- Keeps a freezer shelf from sagging under racks of samples. Two run from side to side under each shelf.
- The shelf is 1.2 mm stainless 304 sheet, 872 mm wide. Its underside is flat to within 2.4 mm of each side edge.
- From the middle of the shelf's depth, one centreline lies 180 mm forward and the other 60 mm back. The shelf's supports begin 54 mm in front of the forward one.
- The shelf's front edge hangs 10.8 mm below the underside, and racks slide in beneath it.
- Load: 50 kg spread over the shelf, so 245 N on each stiffener.
- −86 °C in use; washed at room temperature with water and 70% ethanol.
- 9,000 a year.

This is one constant section, and 9,000 pieces of 864 mm make about 7.8 km a year. Roll forming from coil suits that length. Stainless 304 matches the shelf it is welded to and takes the same cleaning.

The section is a hat 64 mm wide. Its two flanges lie against the shelf for spot welds, and the 34 mm crown hangs below. The shelf's own sheet then works as the upper flange. Half of 50 kg over the full width stresses the crown to 245 × 872/8 ÷ (10.8 × 41) ≈ 60 MPa, which is low for 304.

The hat is 10.8 mm high, exactly as deep as the shelf's front edge hangs. It uses that depth fully and takes no height from the racks below.

Each end stops 4 mm short of the shelf's side, clear of the 2.4 mm bend there. The metal is 1.2 mm like the shelf's, so the spot welds join equal sheets.

CAD program (build123d, mm):

```python
"""Stiffener, drawn upside down: the flanges' faces at z = 0 meet the shelf's underside, and the crown stands up. Its length runs along y."""

from build123d import *

THIN = 1.2  # sheet of the stiffener and of the shelf
SHELF_W = 872
SHELF_EDGE = 12
Y = Vector(0, 1, 0)
Z = Vector(0, 0, 1)


def bent(points, t, y0, y1, r=None):
    """Sheet bent to a section in x, z: the points follow one face, the metal lies to their left."""
    p = [Vector(*q) for q in points]
    n = [Z.cross(b - a).normalized() for a, b in zip(p, p[1:])]
    q = [c + (a + b) * (t / (1 + a.dot(b))) for c, a, b in zip(p, n[:1] + n, n + n[-1:])]
    with BuildPart() as sheet:
        with BuildSketch(Plane.XZ.offset(-y0)) as section:
            Polygon(*p, *q[::-1], align=None)
            for k in range(1, len(p) - 1):
                outside, inside = (p[k], q[k]) if n[k - 1].cross(n[k]).Z > 0 else (q[k], p[k])
                fillet(section.vertices().sort_by_distance(inside)[0], r or t)
                fillet(section.vertices().sort_by_distance(outside)[0], (r or t) + t)
        extrude(amount=y1 - y0, dir=Y)
    return sheet.part


deep = SHELF_EDGE - 2 * THIN

result = bent([(-32, 0), (-16, 0), (-16, deep), (16, deep), (16, 0), (32, 0)], THIN, 4 - SHELF_W / 2, SHELF_W / 2 - 4)
```
